This body turns on a welding robot's vertical axis and carries the shoulder drive. Datum: that axis at floor-plate level; x forward, y toward the motor.
- Waist reducer below, face at z 300: 180 mm pilot, eight M10 on 150 mm, 10 mm pin at radius 75; 65 × 8 mm seal. Grease must vent on top.
- Base rim to cover: 353 mm across, z 252.
- Shoulder axis: x 170, z 535. Reducer seat y −62 (156 mm pilot, twelve M8 on 170 mm); motor face y 0 (95 mm pilot, four M8 on 115 mm).
- Two 40 × 40 mm M8 buffers, y −110, meet the 116 mm wide arm at 74° back and 155° forward, 135 and 195 mm out: 30 kN.
- Waist stop: 22 mm pin, radius 145, top z 296, replaced from above.
- Zero of each axis: a 6 mm gauge pin goes down through this body into the base at radius 166, −65°; another comes through arm and reducer flange into this body, 85 mm below the shoulder axis.
- Harness rises on the axis in a fixed tube, 50 mm outside and 44 mm inside, top z 311; the seal runs on this tube. The harness's 41 mm socket leaves at −55°, radius 112, z 352.
- Crane-lifted; 100 yearly.

A hollow body with seats on three sides and leads inside it is a casting, and a hundred a year suits sand. The buffers settle the metal. Each lug is 48 mm wide and 41 mm deep and stands out past the web. With 30 kN about 50 to 60 mm from its root it sees some 120 to 150 MPa in a blow. Grey iron could crack there, so it is ductile iron.

The casting lies on its side, with one core and walls from 8 mm up. A round skirt covers the base's rim and carries the lug that meets the stop pin. A 44 mm hole through the skirt lets the pin out. Reducer seat and motor face share one barrel, 62 mm apart. A hatch on the motor side gives access to the leads, and a 42 mm opening passes the harness socket. An M12 thread on top takes an eye bolt.

The part in build123d (millimetres):

```python
"""Turret."""

import math
from collections import namedtuple
from functools import cache
from build123d import *

SHOULDER_X, SHOULDER_Z = 170, 535  # axis 2, from axis 1 and from the plate
STOCK, DRAFT = 2.5, 1.5  # machining stock and draft of the sand castings
EDGE_BREAK = 0.5  # on the cut edges of the large pieces, where a hand meets them; small ones are tumbled
PITCH = {3: 0.5, 4: 0.7, 5: 0.8, 6: 1, 8: 1.25, 10: 1.5, 12: 1.75, 16: 2, 20: 2.5}  # ISO 261, coarse
DRILL_POINT = 140
ZERO_PIN = 6
WAYS = {"+Z": ((0, 0, 1), (1, 0, 0)), "-Z": ((0, 0, -1), (1, 0, 0)), "+Y": ((0, 1, 0), (1, 0, 0)), "-Y": ((0, -1, 0), (1, 0, 0)),
        "+X": ((1, 0, 0), (0, 1, 0)), "-X": ((-1, 0, 0), (0, -1, 0))}
Holes = namedtuple("Holes", "face at d depth kind through sink pitch")
Cut = namedtuple("Cut", "face rim top floor lead")


def facing(way, x=0, y=0, z=0):
    return Plane((x, y, z), x_dir=WAYS[way][1], z_dir=WAYS[way][0])


def polar(radius, angle):
    return radius * math.cos(math.radians(angle)), radius * math.sin(math.radians(angle))


def ring(pcd, count, first=0):
    return [polar(pcd / 2, first + 360 * k / count) for k in range(count)]


def grid(dx, dy, x=0, y=0):
    return [(x + i * dx / 2, y + j * dy / 2) for i, j in ((-1, -1), (1, -1), (1, 1), (-1, 1))]


def oblong(width, height, r, x=0, y=0):
    """A rim: the circles (x, y, r) that a closed outline runs round, anticlockwise. A negative r is a hollow corner."""
    return [(u, v, r) for u, v in grid(width - 2 * r, height - 2 * r, x, y)]


def inset(rim, by):
    return [(x, y, r - by) for x, y, r in rim]


def drilled(face, at, d, depth, through=True, sink=None):
    return Holes(face, at, d, depth, "drill", through, sink, None)


def tapped(face, at, d, depth, through=False, pitch=None):
    return Holes(face, at, d, depth, "tap", through, None, pitch or PITCH[d])


def reamed(face, at, d, depth, through=True):
    return Holes(face, at, d, depth, "ream", through, None, None)


def seat(face, d, depth, lead=0.5, at=(0, 0)):
    return Cut(face, [(*at, d / 2)], 0, -depth, lead)


def flat(face, rim, stock=STOCK + 1):
    return Cut(face, rim, stock, 0, 0)


CENTRE = [(0, 0)]
Servo = namedtuple("Servo", "frame corner pilot pcd bolt flange shaft reach lengths grams name")
SERVO_1500 = Servo(100, 135, 95, 115, 8, 10, 19, 55, (150, 48, 42), (3700, 1500, 900, 300), "AC servo 200 V 1.5 kW 4.78 N m")
Reducer = namedtuple("Reducer", "flange pilot out back thick front face case_bolt case_at out_bolt out_at thread hub bore pin pin_at throw name")
WAIST_RV = Reducer(240, 200, 180, 4, 22, 60, 70, 8, ring(222, 12)[1:], 10, ring(150, 8, 22.5), 0, 84, 56, 10, [(75, 0)], 1.2, "hollow cycloidal reducer 49:1, 490 N m")
LARGE_RV = Reducer(184, 156, 136, 25, 15, 38, 45, 8, ring(170, 12, 15), 10, ring(110, 8, 22.5), 19, 34, 0, 10, [(55, 0)], 0.3, "sealed single-stage cycloidal reducer 164:1, 630 N m")
DOWEL_REACH = {3: 4, 6: 6, 8: 10, 10: 10}  # how far a dowel of each diameter goes into each of its two pieces
LARGE_GAP = 62
PILOT_DEPTH = 4  # of an output flange in its link
GREASE_ANGLES = (135, 315)
BUMPER_D = 40
BUMPER_H = 40


def servo_bolts(servo):
    return ring(servo.pcd, 4, 45)


def grease_port(unit, angle=GREASE_ANGLES[0]):
    return [polar(math.hypot(*unit.out_at[0]), angle)]


def flange_hole(unit, angle):
    """One of the four spare holes in a case's flange, which the gauge pin passes."""
    return [polar(math.hypot(*unit.case_at[0]), angle)]


def dowel_hole(face, unit):
    return reamed(face, unit.pin_at, unit.pin, DOWEL_REACH[unit.pin], False)


WAIST_SEAT = 230
STOP_RADIUS = 145
WAIST_ZERO_AT = polar(166, -65)
TUBE_BORE = 44
GREASE_THREAD = 10
GREASE_WAY = 6
GREASE_OUT_ANGLE = 90
WAIST_SEAL = (65, 8)  # DIN 3760 50 x 65 x 8
TURRET_SEAT = WAIST_SEAT + WAIST_RV.face
SKIRT_D, SKIRT_Z, TURRET_WALL, WEB_HALF = 376, 256, 8, 57
SKIRT_OUTSIDE = [(0, SKIRT_Z), (354, SKIRT_Z), (SKIRT_D, 259, 3), (SKIRT_D - 1, 272, 6), (356, 283, 20), (330, 308, 15), (296, 319, 30), (0, 332)]
SKIRT_INSIDE = [(0, 226), (344, 238), (354, SKIRT_Z), (354, 267, 4), (338, 278, 20), (314, 301, 10), (290, 310, 20), (204, 314, 5), (198, TURRET_SEAT - PILOT_DEPTH - STOCK, 2),
                (48, TURRET_SEAT - PILOT_DEPTH - STOCK), (48, 345), (0, 345)]
BARREL_D, BARREL_FAR, SHOULDER_SEAT = 206, 60, -62
WEB_FOOT = [(-172, 345, 20), (-178, 280, 14), (148, 314, 14), (SHOULDER_X, SHOULDER_Z, 99)]
WEB_NEAR = [*WEB_FOOT, (40, 497, -30), (-25, 440, 25), (-135, 395, -30)]
WEB_FAR = [*WEB_FOOT, (30, 488, -40), (-45, 415, 30), (-150, 395, -30)]
WEB_ROOM = [(-168, 341, 14), (100, 340, 12), (158, 350, 12), (190, 420, 12), (90, 440, 12), (-40, 410, 23), (-135, 395, -39)]
HOOD_RIM, HOOD_Y = [(-103, 296, 14), (120, 296, 14), (120, 368, 14), (30, 370, 16), (-98, 316, 14)], 122
HOOD_ROOM = [(-40, 334, 6), (120, 334, 6), (120, 368, 6), (30, 370, 8)]
EXIT_ANGLE, EXIT_RADIUS, EXIT_Z = -55, 112, 352  # where the harness leaves the turret
EXIT_FACE = Plane((*polar(EXIT_RADIUS, EXIT_ANGLE), EXIT_Z), x_dir=(0, 0, 1), z_dir=(*polar(1, EXIT_ANGLE), 0))
HARNESS_OPENING = TUBE_BORE - 2
HARNESS_PLATE_RIM = oblong(50, 64, 7)
HARNESS_BOLTS_AT = grid(38, 52)
REAR_STOP = -74
FRONT_STOP = 155
REAR_STOP_REACH, FRONT_STOP_REACH, ARM_HALF, BUMPER_Y = 135, 195, 58, -110  # where on its flank: along the arm, across it, and along axis 2
STOP_FACES = [Plane(Pos(SHOULDER_X, BUMPER_Y, SHOULDER_Z) * Rot(0, angle, 0) * Pos(side * (ARM_HALF + BUMPER_H), 0, reach) * Rot(0, -side * 90, 0))
              for side, angle, reach in ((-1, REAR_STOP, REAR_STOP_REACH), (1, FRONT_STOP, FRONT_STOP_REACH))]
STOP_LUG, STOP_LUG_Y, STOP_SPOT = oblong(48, 46, 6, 0, -18), 132, oblong(52, BUMPER_D + 6, 0)
STOP_LUGS = [[(p.X, p.Z, r) for x, z, r in STOP_LUG for p in [face.from_local_coords((x, 0, z))]] for face in STOP_FACES]
WAIST_LUG, WAIST_LUG_Z = oblong(48, 19, 3, STOP_RADIUS + 7), 280  # under the skirt; meets the waist's stop pin
ZERO_BOSS, ZERO_BOSS_TOP = (18, 48), 314
PIN_WINDOW_D = 44
PIN_WINDOW_Z = 322
PIN_WINDOW_BOLTS_AT = ring(60, 2)
SLOPE_RIB, SLOPE_RIB_Y, HEEL_BOSS = [(-104, 394, 8), (-80, 385, 6), (-48, 444, 6)], 35, [(-174, 322, 13)]
LIFT_LUG_X, LIFT_LUG_TOP = 160, 655
HATCH_AT = (20, 385)
HATCH_Y = 60
HATCH_W = 126
HATCH_H = 80
HATCH_BOLTS_AT = grid(110, 64)
TURRET_SOLE = flat(facing("-Z", z=TURRET_SEAT - PILOT_DEPTH), [(0, 0, 102)])
TURRET_PILOT = seat(TURRET_SOLE.face, WAIST_RV.out, PILOT_DEPTH)
TURRET_SEAL_SEAT = seat(facing("-Z", z=TURRET_SEAT), WAIST_SEAL[0], WAIST_SEAL[1], 1)
TURRET_BORE = seat(TURRET_SEAL_SEAT.face, 54, 34, 0)
TURRET_OUT_TAPS = tapped(TURRET_SEAL_SEAT.face, WAIST_RV.out_at, 10, 17)
TURRET_DOWEL_HOLE = dowel_hole(TURRET_SEAL_SEAT.face, WAIST_RV)
TURRET_GREASE_TAP = tapped(facing("+Z", z=326), grease_port(WAIST_RV, GREASE_OUT_ANGLE), GREASE_THREAD, 12, pitch=1)
TURRET_GREASE_WAY = drilled(TURRET_GREASE_TAP.face, TURRET_GREASE_TAP.at, GREASE_WAY, TURRET_GREASE_TAP.face.origin.Z - TURRET_SEAT)
TURRET_WAIST_ZERO = reamed(facing("+Z", z=ZERO_BOSS_TOP), [WAIST_ZERO_AT], ZERO_PIN, 34)
TURRET_FACE = flat(facing("-Y", SHOULDER_X, SHOULDER_SEAT, SHOULDER_Z), [(0, 0, BARREL_D / 2 + 2)])
TURRET_CASE_SEAT = seat(TURRET_FACE.face, LARGE_RV.pilot, LARGE_RV.back + 2, 1)
TURRET_CASE_TAPS = tapped(TURRET_FACE.face, LARGE_RV.case_at, 8, 18)
TURRET_SHOULDER_ZERO = reamed(TURRET_FACE.face, flange_hole(LARGE_RV, -90), ZERO_PIN, 10, False)
TURRET_MOTOR_FACE = flat(facing("+Y", SHOULDER_X, SHOULDER_SEAT + LARGE_GAP, SHOULDER_Z), [(0, 0, 71)])
TURRET_MOTOR_PILOT = seat(TURRET_MOTOR_FACE.face, SERVO_1500.pilot, 17)
TURRET_MOTOR_TAPS = tapped(TURRET_MOTOR_FACE.face, servo_bolts(SERVO_1500), 8, 16, True)
TURRET_HATCH_FACE = flat(facing("+Y", HATCH_AT[0], HATCH_Y, HATCH_AT[1]), oblong(HATCH_W + 12, HATCH_H + 10, 12))
TURRET_HATCH_TAPS = tapped(TURRET_HATCH_FACE.face, HATCH_BOLTS_AT, 5, 12, True)
TURRET_STOP_SPOT, TURRET_FRONT_SPOT = [flat(face, STOP_SPOT) for face in STOP_FACES]
TURRET_STOP_TAP, TURRET_FRONT_TAP = [tapped(face, CENTRE, 8, 13) for face in STOP_FACES]
TURRET_LIFT_FACE = flat(facing("+Z", LIFT_LUG_X, 0, LIFT_LUG_TOP - 2), oblong(44, 40, 0))
TURRET_LIFT_TAP = tapped(TURRET_LIFT_FACE.face, CENTRE, 12, 20)  # for an eye bolt
TURRET_EXIT_SPOT = flat(EXIT_FACE.offset(-1.5), inset(HARNESS_PLATE_RIM, -1), 5)
TURRET_EXIT = seat(TURRET_EXIT_SPOT.face, HARNESS_OPENING, 11.5)
TURRET_EXIT_TAPS = tapped(TURRET_EXIT_SPOT.face, HARNESS_BOLTS_AT, 4, 10.5, True)
TURRET_WINDOW_FACE = flat(facing("+Z", 0, STOP_RADIUS, PIN_WINDOW_Z), oblong(90, 60, 0, 0, 2))
TURRET_WINDOW = seat(facing("-Z", 0, STOP_RADIUS, WAIST_LUG_Z), PIN_WINDOW_D, PIN_WINDOW_Z + STOCK - WAIST_LUG_Z, 0)
TURRET_WINDOW_TAPS = tapped(TURRET_WINDOW_FACE.face, PIN_WINDOW_BOLTS_AT, 4, 8.5)


def outline(rim):
    """The face inside the tangents and arcs that run round the rim's circles."""
    if len(rim) == 1:
        return Face(Wire([Edge.make_circle(rim[0][2], Plane(rim[0][:2]))]))
    normals = [math.atan2(b[1] - a[1], b[0] - a[0]) - math.acos((a[2] - b[2]) / math.dist(a[:2], b[:2])) for a, b in zip(rim, rim[1:] + rim[:1])]
    on = lambda circle, angle: Vector(circle[0] + circle[2] * math.cos(angle), circle[1] + circle[2] * math.sin(angle))
    edges = []
    for k, circle in enumerate(rim):
        come, go = normals[k - 1], normals[k]
        sweep = (go - come) % math.tau if circle[2] > 0 else -((come - go) % math.tau)
        if circle[2]:
            edges.append(Edge.make_three_point_arc(on(circle, come), on(circle, come + sweep / 2), on(circle, go)))
        edges.append(Edge.make_line(on(circle, go), on(rim[(k + 1) % len(rim)], go)))
    return Face(Wire(edges))


def corners(profile):
    """A turned profile as (radius, z) points, with its chamfers cut."""
    points, out = [Vector(p[0] / 2, p[1]) for p in profile], []
    for k, (here, given) in enumerate(zip(points, profile)):
        ways = (points[k - 1] - here, points[(k + 1) % len(points)] - here)
        out += [here + way.normalized() * given[2] for way in ways] if len(given) > 2 else [here]
    return [(p.X, p.Y) for p in out]


def half_section(profile):
    return Plane.XZ * Face(Wire.make_polygon(corners(profile)))


def cast_round(profile, plane=Plane.XY):
    """A body of revolution about the plane's normal; a third number rounds that corner."""
    with BuildPart() as body:
        with BuildSketch(Plane.XZ) as section:
            Polygon(*[(p[0] / 2, p[1]) for p in profile], align=None)
            for d, z, r in (p for p in profile if len(p) > 2):
                fillet(section.vertices().sort_by_distance((d / 2, z))[0], r)
        revolve(axis=Axis.Z)
    return plane * body.part.solid()


def pad(plane, rim, height, edge=0, draft=DRAFT):
    """A drafted block that stands on the plane, with its top edge rounded."""
    with BuildPart() as block:
        loft([outline(rim), Pos(0, 0, height) * outline(inset(rim, height * math.tan(math.radians(draft))))], ruled=True)
        if edge:
            fillet(block.faces().sort_by(Axis.Z)[-1].edges(), edge)
    return plane * block.part.solid()


def both_ways(rim, near, far, edge=0, y=0):
    """Two pads back to back on the parting plane y; the rim is in x and z."""
    return pad(facing("-Y", y=y), rim, near, edge).fuse(pad(facing("+Y", y=y), flipped(rim), far, edge))


def blend_in(shape, radius):
    """Adds a body to the part that is being built, with a fillet where the two meet."""
    add(shape)
    fillet(edges(Select.NEW), radius)


def break_rim(cut):
    """Chamfers the outer edge of the face that the cut has left on the part that is being built."""
    chamfer(faces().filter_by(cut.face).filter_by(lambda face: cut.face.contains(face.center(), 0.01)).sort_by(SortBy.AREA)[-1].outer_wire().edges(), EDGE_BREAK)


def flipped(rim):
    return [(x, -y, r) for x, y, r in reversed(rim)]


def hole_depths(holes):
    """Diameter and full-diameter depth of the drill, and the depth of the tap or reamer after it."""
    if holes.kind == "tap":
        depth = holes.depth + 2 * holes.pitch * holes.through
        return round(round((holes.d - holes.pitch) * 20) / 20, 2), depth + 2 * holes.pitch, depth
    depth = holes.depth + holes.through
    return (holes.d - 0.2, depth + 1, depth) if holes.kind == "ream" else (holes.d, depth, depth)


def hole_tool(holes):
    core, deep, sized = hole_depths(holes)
    point = core / 2 / math.tan(math.radians(DRILL_POINT / 2))
    mouth = [(holes.sink[0], 0.5), (holes.sink[0], -holes.sink[1]), (holes.d, -holes.sink[1])] if holes.sink else [(holes.d, 0.5)]
    if holes.kind == "countersink":
        mouth = [(holes.sink[0] + 1, 0.5), (holes.d, (holes.d - holes.sink[0]) / 2)]
    step = [(holes.d, -sized), (core, -sized)] if deep > sized else []
    return Solid.revolve(half_section([(0, 0.5), *mouth, *step, (core, -deep), (0, -deep - point)]), 360, Axis.Z)


def cut_tool(cut):
    if len(cut.rim) > 1:
        return Solid.extrude(Pos(0, 0, cut.floor) * outline(cut.rim), (0, 0, cut.top - cut.floor + 0.3))
    x, y, r = cut.rim[0]
    mouth = [(2 * (r + cut.lead + 0.3), cut.top + 0.3), (2 * r, cut.top - cut.lead)] if cut.lead else [(2 * r, cut.top + 0.3)]
    return Pos(x, y) * Solid.revolve(half_section([(0, cut.top + 0.3), *mouth, (2 * r, cut.floor), (0, cut.floor)]), 360, Axis.Z)


def machine(*features):
    """Cuts faces, seats and hole patterns from the part that is being built."""
    for feature in features:
        if isinstance(feature, Cut):
            add(feature.face * cut_tool(feature), mode=Mode.SUBTRACT, clean=False)
        else:
            tool = hole_tool(feature)
            add([feature.face.location * Pos(*at) * tool for at in feature.at], mode=Mode.SUBTRACT, clean=False)


SHOULDER_AXIS = facing("+Y", SHOULDER_X, 0, SHOULDER_Z)


@cache
def turret_skin():
    near, wall = SHOULDER_SEAT - STOCK, SHOULDER_SEAT + LARGE_GAP
    with BuildPart() as hood:
        add(pad(facing("-Y"), HOOD_RIM, HOOD_Y, 9))
        split(bisect_by=EXIT_FACE, keep=Keep.BOTTOM)
        fillet(hood.faces().sort_by(Axis(EXIT_FACE.origin, EXIT_FACE.z_dir))[-1].edges(), 5)
    with BuildPart() as skin:
        add(pad(facing("-Y"), WEB_NEAR, WEB_HALF, 11))
        add(pad(facing("+Y"), flipped(WEB_FAR), WEB_HALF, 11))
        blend_in(cast_round(SKIRT_OUTSIDE), 10)
        blend_in(cast_round([(0, near), (BARREL_D - 4, near), (BARREL_D, 0), (BARREL_D - 4, BARREL_FAR + 2, 7), (0, BARREL_FAR + 2)], SHOULDER_AXIS), 3)
        blend_in(both_ways(oblong(36, 40, 6, LIFT_LUG_X, LIFT_LUG_TOP - 20), 18, 18, 3), 4)
        blend_in(hood.part, 5)
        for lug in STOP_LUGS:
            blend_in(pad(facing("-Y"), lug, STOP_LUG_Y, 3, 1.2), 5)
        add(pad(facing("-Y", y=-100), oblong(*ZERO_BOSS, 4, WAIST_ZERO_AT[0], ZERO_BOSS_TOP + 1 - ZERO_BOSS[1] / 2), 62, 2, 1.1))
        add(pad(facing("+Y", 0, WEB_HALF - 4, PIN_WINDOW_Z - 21.5), oblong(82, 52, 4), STOP_RADIUS + 32 - WEB_HALF, 2, 1.1))
        add(pad(facing("-Y"), SLOPE_RIB, SLOPE_RIB_Y, 3))
        add(pad(facing("-Y", y=-30), HEEL_BOSS, 36, 5))
        add(pad(facing("+Y", HATCH_AT[0], 30, HATCH_AT[1]), oblong(HATCH_W + 6, HATCH_H + 5, 11), HATCH_Y + STOCK - 30))
        add(cast_round([(0, near), (LARGE_RV.pilot - 2 * STOCK + 1, near), (LARGE_RV.pilot - 2 * STOCK - 2, wall - 16, 5), (0, wall - 16)], SHOULDER_AXIS), mode=Mode.SUBTRACT)
        add(cast_round([(0, wall + STOCK), (160, wall + STOCK, 7), (170, BARREL_FAR + 3), (0, BARREL_FAR + 3)], SHOULDER_AXIS), mode=Mode.SUBTRACT)
    return skin.part


@cache
def turret_prints():
    return [cast_round([*SKIRT_INSIDE[:3], (354, SKIRT_Z + 2), (0, SKIRT_Z + 2)]), pad(facing("+Y", HATCH_AT[0], 40, HATCH_AT[1]), oblong(96, 52, 12), 48)]


@cache
def turret_core():
    with BuildPart() as hood_room:
        add(pad(facing("-Y", y=-30), HOOD_ROOM, HOOD_Y - TURRET_WALL - 30, 3))
        split(bisect_by=EXIT_FACE.offset(-12), keep=Keep.BOTTOM)
    with BuildPart() as core:
        add(both_ways(WEB_ROOM, WEB_HALF - TURRET_WALL, WEB_HALF - TURRET_WALL, 6))
        add(cast_round([(0, -70), (BARREL_D - 12, -70), (BARREL_D - 12, 70), (0, 70)], SHOULDER_AXIS), mode=Mode.SUBTRACT)
        add(hood_room.part)
        add(cast_round(SKIRT_INSIDE))
        add(turret_prints()[1])
        add(pad(facing("-Z", z=318), WAIST_LUG, 318 - WAIST_LUG_Z, 2, 1), mode=Mode.SUBTRACT)
    return core.part


with BuildPart() as turret:
    add(turret_skin())
    add(turret_core(), mode=Mode.SUBTRACT)
    machine(TURRET_SOLE, TURRET_PILOT, TURRET_SEAL_SEAT, TURRET_BORE, TURRET_FACE, TURRET_CASE_SEAT, TURRET_MOTOR_FACE, TURRET_MOTOR_PILOT,
            TURRET_HATCH_FACE, TURRET_STOP_SPOT, TURRET_FRONT_SPOT, TURRET_LIFT_FACE, TURRET_EXIT_SPOT, TURRET_EXIT, TURRET_WINDOW_FACE, TURRET_WINDOW)
    break_rim(TURRET_FACE)
    machine(TURRET_OUT_TAPS, TURRET_CASE_TAPS, TURRET_MOTOR_TAPS, TURRET_HATCH_TAPS, TURRET_STOP_TAP, TURRET_FRONT_TAP, TURRET_LIFT_TAP, TURRET_EXIT_TAPS)
    machine(TURRET_DOWEL_HOLE, TURRET_GREASE_WAY, TURRET_GREASE_TAP, TURRET_WAIST_ZERO, TURRET_SHOULDER_ZERO, TURRET_WINDOW_TAPS)

result = turret.part
```
